- The heated barrel that holds a glue cartridge under air pressure.
- Cartridge: 47.5 across, 215 long, changed hot by hand.
- Datum: top face of the outlet adaptor below. Heights are from there.
- Adaptor: M56 x 1.5 thread from -17 to -7, bore 56.2 above it, two M4 set screws at -3.5. A rubber gasket on its floor has its free top at -18.5, and the cartridge's shoulder rests there too.
- Band heater: 58 bore, from 3 to 113. Sensor collar: 58.06 bore, from 114 to 124.
- Cap: smooth 58.1 bore from 159.5 to 166, M56 x 1.5 thread from 167 to 177, inner stop at 180. It seals with a 53 x 2.5 O-ring and is unscrewed at every change.
- 7 bar inside; the cap pulls up with 1.9 kN. Metal up to 150 °C.
- 300 a year.

Heat has to spread evenly from a band to the whole cartridge, so the barrel is aluminium, turned from drawn tube. The bore is 48, a quarter millimetre round the cartridge, and the outside is 58 to suit heater and collar.

Both ends have M56 x 1.5 threads. A shoulder seats on the adaptor at 0 and puts the foot at -18.8, which squeezes the gasket by 0.3. The set screws press into a neck below the shoulder, so turning the cap cannot loosen the barrel.

That neck is 53.6 across, which leaves 2.8 mm, the thinnest wall with pressure on one side only. At 7 bar the hoop stress is 0.7 x 24 / 2.8 = 6 MPa.

The O-ring's groove has a 54 mm root below the upper thread, inside the cap's smooth mouth. The barrel ends at 180, so the cartridge stands 16 proud for the fingers. A lead-in opens the mouth to 50.

The part in CadQuery (millimetres):

```python
"""Liner. Its shoulder seats on the adaptor, whose two set screws lock it by the neck; the cartridge stands out of it far enough to be turned by hand.

The adaptor's top face, from which the brief counts its heights, is at z = 29 here."""

import cadquery as cq

LINER_D = 58
LINER_BORE = 48
LINER_THREAD = 56
LINER_NECK = 53.6
LINER_Z, LINER_BODY, LINER_THREADS = (10.2, 209), (29, 194), ((10.2, 22), (197, 209))
CAP_SEAL_GROOVE = (54, 189.5, 192.65)


def turned(outside, inside):
    """Revolves a section given as (diameter, z), both lists from the bottom up."""
    section = [(d / 2, z) for d, z in [*outside, *inside[::-1]]]
    return cq.Workplane("XZ").polyline(section).close().revolve(360, (0, 0, 0), (0, 1, 0))


def groove(root, z0, z1):
    """The ring to cut for a turned groove (root diameter, from z, to z)."""
    return cq.Workplane("XY", origin=(0, 0, z0)).circle(root).circle(root / 2).extrude(z1 - z0)


LINER_OUTSIDE = [(LINER_THREAD - 2, LINER_Z[0]), (LINER_THREAD, LINER_Z[0] + 1), (LINER_THREAD, LINER_BODY[0]), (LINER_D, LINER_BODY[0]), (LINER_D, LINER_BODY[1] - 0.5),
                 (LINER_D - 1, LINER_BODY[1]), (LINER_THREAD, LINER_BODY[1]), (LINER_THREAD, LINER_Z[1] - 1), (LINER_THREAD - 2, LINER_Z[1])]
LINER_MOUTH = [(LINER_BORE, LINER_Z[1] - 2.75), (LINER_BORE + 2, LINER_Z[1])]
LINER_GROOVES = [(LINER_NECK, LINER_THREADS[0][1], LINER_BODY[0]), CAP_SEAL_GROOVE, (LINER_NECK, LINER_BODY[1], LINER_THREADS[1][0])]

liner = turned(LINER_OUTSIDE, [(LINER_BORE, LINER_Z[0]), *LINER_MOUTH])
for root, z0, z1 in LINER_GROOVES:
    liner = liner.cut(groove(root, z0, z1))

result = liner
```
